A shop robot's drive unit is held down by two coil springs that stand between two steel plates. We need the piece that holds a spring's end on its plate, the same at top and bottom.

The spring is 36 mm outside, of 3 mm wire, with ground ends. It presses with 92 N at rest and about 160 N when the drive unit is knocked up. The lower plate then leans 7.5 degrees and shifts 8 mm sideways, and the spring's end must stay where it is. Each plate is 4 mm thick, with one M4 thread through it on the spring's axis. Nothing may stand more than 12 mm off either plate, or the two ends could meet. Dry, indoors, in quiet rooms. Four to a robot, 800 a year.

The spring's end has to stay centred while its plate leans, so the seat is a flange with a spigot inside the coil. The spring is 36 − 2 × 3 = 30 mm inside; a 29.5 mm spigot leaves 0.25 mm all round. The 38 mm flange carries the whole ground end and is 2 mm thick.

The spigot stands 4.5 mm high. Its top 2 mm are chamfered, so that the coil slips on and the next turn can lean without catching.

Acetal keeps steel from grating on steel. The load is light for it: 160 N on roughly 300 mm² under the end coil is about 0.5 MPa.

A plain 4.5 mm hole takes one M4 screw. The seat is 6.5 mm high, so a 10 mm screw enters the plate by 3.5 mm, and its head ends under 9 mm from the plate. The shape is round throughout: turned, drilled and parted off from bar.

CAD program (build123d, mm):

```python
"""Spring seat."""

from build123d import *

SEAT_D = 38
SEAT_T = 2
SPIGOT_D = 29.5
SPIGOT_L = 4.5
CLEAR = {2: 2.4, 2.5: 2.9, 3: 3.4, 4: 4.5, 5: 5.5, 6: 6.6}


def half_section(points):
    """The face of (radius, z) points that a turned piece is revolved from."""
    with BuildSketch(Plane.XZ) as face:
        with BuildLine():
            Polyline(*points, close=True)
        make_face()
    return face.sketch


spigot, top = SPIGOT_D / 2, SEAT_T + SPIGOT_L
with BuildPart() as seat:
    revolve(half_section([(CLEAR[4] / 2, 0), (SEAT_D / 2, 0), (SEAT_D / 2, SEAT_T), (spigot, SEAT_T), (spigot, top - SEAT_T), (spigot - SEAT_T, top),
                          (CLEAR[4] / 2, top)]), Axis.Z)

result = seat.part
```
